A floating robot's battery lies in a cradle and must not leave it when the robot is carried or stored upside down.

- The pack is 68 mm long fore and aft, 111 mm wide and 18.8 mm thick, and weighs 290 g. A foam pad under it presses it lightly upward.
- On each side of the cradle, 66 mm from its middle, stands a screw boss level with the pack's top. It takes a 2.9 mm screw from above.
- A circuit board lies 7.3 mm above the pack's top.
- Load: the pack's weight upside down with knocks of three times that, about 9 N upward.
- Dry, dark, up to 60 °C.
- The pack must come out with a screwdriver alone. 20,000 robots a year, one each.

Two bosses and a flat-topped pack suggest a plain bridge. It sits in a dry, dark box, so ABS is enough, moulded flat with its two holes.

The plate is 142 mm long, 18 wide and 2.5 thick. Alone it would be limp over a 132 mm span, so a rib 1.6 mm thick and 2 mm high runs along each edge. The ribs raise the section's stiffness from 23 to 54 mm⁴. With 9 N spread over the pack, the bending moment is 4.5 x 38.3 = 172 N mm, and the stress at the ribs' edge about 172 x 3 / 54 = 10 MPa, well inside what ABS bears.

The ribs point up, away from the cells, so the pack meets only a smooth face. The whole height is 4.5 mm, or about 5 over the screw heads, which keeps clear of the circuit board. Once the board is out, two screws free the pack.

The model, in CadQuery:

```python
"""Battery strap."""

import cadquery as cq

WALL = 2.5
CLEAR = 3.3
SIDES = (1, -1)  # port, starboard
STRAP_Y = 66

strap = (
    cq.Workplane("XY")
    .rect(18, 2 * (STRAP_Y + 5))
    .extrude(WALL)
    .edges("|Z")
    .fillet(4)
)
ribs = (
    cq.Workplane("XY", origin=(0, 0, WALL))
    .pushPoints([(side * (9 + 7.4) / 2, 0) for side in SIDES])
    .rect(9 - 7.4, 2 * STRAP_Y)
    .extrude(2)
)
holes = (
    cq.Workplane("XY")
    .pushPoints([(0, s * STRAP_Y) for s in SIDES])
    .circle(CLEAR / 2)
    .extrude(WALL)
)

result = strap.union(ribs).cut(holes)
```
